- A time-of-flight range sensor looks out through a dark window. Light from its emitter must not reach its receiver inside the housing.
- Datum: centre of the robot's ball, z forward along the lens axis, y up.
- Sensor: 2 wide, 4.6 high, 1.4 mm thick, on a board face at z = 40.5, centred on x = 0, y = -11.3. Emitter and receiver lie one above the other.
- Window: inner face is a sphere of 46.75 mm radius about the datum. Its distance varies a little from set to set.
- Both light paths widen toward the window.
- Nothing may load the sensor's solder joints noticeably.
- 50,000 a year, indoors.

Any gap at the window would let reflected light cross over, so the part has to be soft enough to seal against a curved face at varying distance. Black silicone, pressed in a heated tool, does that and stops the light.

The boot is 6 x 7.8 mm outside and stands about 5.4 mm high at its middle. Its front follows the window's sphere but is 0.5 mm too tall, and this squeeze makes the seal with little force. A squeeze of 0.15 mm would be too small: the board's thickness varies by 0.12 mm either way and the boot's own height by about 0.1, together 0.22 mm before the shells and the bracket add theirs, so some sets would be left with a gap. Even if the two shells, the frame and the bracket add 0.15 mm each, the likely total is √(0.12² + 0.1² + 4 x 0.15²) = 0.34 mm, which 0.5 mm covers. The pocket is just as deep as the sensor is high, so the same squeeze must also close the middle wall on the sensor. In soft silicone of about 2 MPa, 0.5 mm takes some 6 N, nearly all of it borne by the board; about 1 N presses on the sensor, which its solder joints bear easily. The chambers are cut 5 mm long, so that both open through the front. At 4.5 mm the upper one would end up to 0.18 mm behind it, and a skin of silicone would cover about a quarter of its mouth.

A 2.2 x 4.8 mm pocket at the foot fits over the sensor and locates the boot. From there two chambers lead forward, one for each light path, with a 0.5 mm wall between them. Each starts at 1.7 x 1.8 mm and flares toward the window, leaving outer walls of about 0.6 to 1.1 mm there.

The foot sits flat on the board round the sensor and is stuck down. The window comes down with the upper shell, and slides 2.4 mm across the boot's front before it is home. Dry silicone would cling to it and lean over, so the front is first wetted with isopropyl alcohol, which lets it slip and then dries off.

The model, in build123d:

```python
"""Sensor boot. Presses on the range sensor and the window; emitter and receiver each look through a flared chamber of their own."""

from math import radians, tan
from build123d import *

DRAFT, FINE_DRAFT = 1.0, 0.6
BALL_R = 95.9 / 2
WINDOW_T = 1.2
BOARD_T = 1.2
SENSOR_Y = -11.3
SENSOR_Z = 39.3
RANGER, SEPTUM, BOOT, BOOT_SQUEEZE = (2, 4.6, 1.4), 0.5, (6, 7.8), 0.5  # TMF8820
UP = (Align.CENTER, Align.CENTER, Align.MIN)
FAR = 60


def lean(height, draft=DRAFT):
    return abs(height) * tan(radians(draft))


def block(x, y, z0, z1, w, l, mode=Mode.ADD):
    with Locations((x, y, min(z0, z1))):
        Box(w, l, abs(z1 - z0), align=UP, mode=mode)


def rib(x, y, tip, root, w, l, draft=FINE_DRAFT, corner=0, on=Plane.XY, mode=Mode.ADD):
    """A drafted rib or pad, w by l at its free end."""
    grow = lean(tip - root, draft)
    with BuildSketch(Plane(on.location * Plane((x, y, root), (1, 0, 0), (0, 0, tip - root)).location)) as foot:
        if corner:
            RectangleRounded(w + 2 * grow, l + 2 * grow, corner + grow)
        else:
            Rectangle(w + 2 * grow, l + 2 * grow)
    extrude(foot.sketch, abs(tip - root), taper=draft, mode=mode)


def ball(r, side=1, mode=Mode.ADD):
    """A sphere about the datum; with side 1 its surface is unbroken toward +z."""
    Sphere(r, rotation=(0, 90 * side, 0), mode=mode)


def ranger_pocket(mode=Mode.SUBTRACT):
    block(0, SENSOR_Y, SENSOR_Z, SENSOR_Z + BOARD_T + RANGER[2], RANGER[0] + 0.2, RANGER[1] + 0.2, mode)


top = SENSOR_Z + BOARD_T + RANGER[2]
with BuildPart() as boot:
    rib(0, SENSOR_Y, FAR, SENSOR_Z + BOARD_T, *BOOT, 0.1, 1)
    ranger_pocket()
    for way in (-1, 1):
        for z, w, l in ((top, RANGER[0] - 0.3, 1.8), (top + 5, BOOT[0] - 1, BOOT[1] / 2 - 0.8)):
            with BuildSketch(Plane.XY.offset(z)):
                with Locations((0, SENSOR_Y + way * (SEPTUM + l) / 2)):
                    Rectangle(w, l)
        loft(mode=Mode.SUBTRACT)
    ball(BALL_R - WINDOW_T + BOOT_SQUEEZE, mode=Mode.INTERSECT)

result = boot.part
```
